- Datum: the flat outer face of a robot's wrist housing, inward negative.
- The housing has a 76 H7 bore, 18 mm deep, six M6 threads on a 100 mm circle, and an O-ring groove between 81 and 89 mm diameter.
- This part closes that bore and carries the end of a shaft in a ball bearing 20 × 42 × 12, which lies from −12 to 0 mm. The shaft ends at 0.
- Bearing load at peak: about 1.6 kN across and 0.5 kN outward.
- Grease must enter and leave the chamber behind through two M8 ports, opposite each other.
- Outside: dust and splashes, IP54.
- The bearing goes into this part on the bench; the set is then pushed into the housing.
- 1,200 a year.

One turned piece of C45 does three jobs: it centres the bearing, takes its thrust and seals the chamber. Seat and spigot share an axis, so the shaft runs true to the housing.

The spigot is 75.96 mm across and 14 mm deep, in a bore of 18 mm, so it never bottoms. Inside it the bearing seat is 41.99 mm, 0.01 mm tight on the outer ring. The ring bears on a shoulder level with the housing's face, which takes the outward thrust. Beyond it a recess of 36 mm, 2 mm deep, keeps the shaft's end and the inner ring free.

The flange is 116 mm by 8 mm. It covers the O-ring and carries six 6.6 mm holes with 4.7 mm of metal outside them. The two M8 ports run right through the spigot's wall at 29.5 mm radius, midway between bearing and housing, with about 4.5 mm of metal on each side.

The part in CadQuery (millimetres):

```python
"""Wrist cover. The housing's outer face, the brief's 0, lies at z = 68 here; +z points outward."""

import cadquery as cq

SLIP = 0.04
SNUG = 0.02
CLEARANCE = {3: 3.4, 4: 4.5, 6: 6.6, 8: 9, 10: 11, 12: 13.5, 16: 17.5}
BEARING_OUTSIDE = 42  # 6004
WRIST_FAR = 68
WRIST_COVER_PILOT = 76

start, end = 54, WRIST_FAR + 8
edge = 0.5
pilot_r = (WRIST_COVER_PILOT - SLIP) / 2
flange_r = 116 / 2
seat_r = (BEARING_OUTSIDE - SNUG / 2) / 2
recess_r = 36 / 2

# Corners (radius, height), with a chamfer on each free edge
profile = [
    (pilot_r - edge, start),
    (pilot_r, start + edge),
    (pilot_r, WRIST_FAR),
    (flange_r - edge, WRIST_FAR),
    (flange_r, WRIST_FAR + edge),
    (flange_r, end - edge),
    (flange_r - edge, end),
    (0, end),
    (0, WRIST_FAR + 2),
    (recess_r, WRIST_FAR + 2),
    (recess_r, WRIST_FAR + edge),
    (recess_r + edge, WRIST_FAR),
    (seat_r, WRIST_FAR),
    (seat_r, start + edge),
    (seat_r + edge, start),
]

blank = cq.Workplane("XZ").polyline(profile).close().revolve(360, (0, 0, 0), (0, 1, 0))

result = (
    blank
    # screws
    .faces(">Z").workplane(origin=(0, 0, end))
    .polarArray(100 / 2, 0, 360, 6)
    .hole(CLEARANCE[6])
    # grease ports
    .faces(">Z").workplane(origin=(0, 0, end))
    .pushPoints([(0, 29.5), (0, -29.5)])
    .hole(8)
)
```
